The landing frame of a spraying drone is made of 18 mm tubes that meet at right angles. At each joint one tube runs through and the other ends. One part has to serve all ten joints.

Datum: the point where the two axes cross; mm.

- The ending tube stops 11 from the datum.
- M4 bolts, 30 long, hold both tubes. One crosses the ending tube 25 from the datum, square to both tubes.
- The other passes through the datum. At most joints it is square to both tubes; where a leg runs through, it must lie along the ending tube's axis, with its nut inside that tube.
- At the skids, nothing may reach more than 12.5 from the running tube's axis toward the ground.
- A leg may press on its joint with 461 N.
- Water must not stay trapped. Joints must come apart for repair.
- 1,000 a year.

A body that is round about the ending tube's axis can be turned from bar, then cross-bored on the mill. The material is 6061-T6.

The running tube passes through a ball end of 24 mm diameter. That reaches 12 mm toward the ground, inside the 12.5 mm limit, and leaves about 3 mm of wall beside the 18.1 mm bore.

The other tube enters a socket 25 mm deep, also bored 18.1 mm. Its floor is 11 mm from the crossing, which leaves a web of about 2 mm over the running tube. A leg's 461 N goes through this web straight into the tube behind it.

Three 4.2 mm bolt holes cover every joint: one across the socket, one across the ball and one along the axis. Where the axial hole has no bolt, it lets water seep out of the socket, past the running tube. The outside tapers to 22 mm at the mouth.

The model, in FreeCAD:

```python
"""Tube tee. One tube runs through its ball, the other ends in its socket."""

import math

import FreeCAD as App
import Part
from FreeCAD import Vector

SLIP_FIT = 0.1
LEG_D = 18
TEE_D, TEE_NECK, TEE_L, TEE_FLOOR, TEE_BOLT, TEE_HOLE = 24, 22, 36, 11, 25, 4.2
X, Y, Z = Vector(1, 0, 0), Vector(0, 1, 0), Vector(0, 0, 1)


def bore(at, way, d, depth):
    return Part.makeCylinder(d / 2, depth, at, way)


def through(at, way, d, reach=60):
    return bore(at - way * reach, way, d, 2 * reach)


def lead_in(at, way, d, size=0.4):
    return Part.makeCone(d / 2 + size, d / 2, size, at, way)


r = TEE_D / 2
bottom, side = Vector(0, 0, -r), Vector(r, 0, 0)
middle = Vector(r * math.sqrt(0.5), 0, -r * math.sqrt(0.5))
nose = Part.Arc(bottom, middle, side).toShape()
outline = Part.makePolygon([
    side,
    Vector(r, 0, TEE_L - 5),
    Vector(TEE_NECK / 2, 0, TEE_L),
    Vector(0, 0, TEE_L),
    bottom,
])
profile = Part.Face(Part.Wire([nose] + outline.Edges))
tee = profile.revolve(Vector(0, 0, 0), Z, 360)

tee = tee.cut(bore(Vector(0, 0, TEE_FLOOR), Z, LEG_D + SLIP_FIT, TEE_L))
tee = tee.cut(lead_in(Vector(0, 0, TEE_L), Vector(0, 0, -1), LEG_D + SLIP_FIT))
tee = tee.cut(through(Vector(0, 0, 0), X, LEG_D + SLIP_FIT))
tee = tee.cut(through(Vector(0, 0, 0), Z, TEE_HOLE, TEE_L))  # takes the leg's bolt, or drains
for z in (0, TEE_BOLT):
    tee = tee.cut(through(Vector(0, 0, z), Y, TEE_HOLE))

result = tee.removeSplitter()
Part.show(result)
```
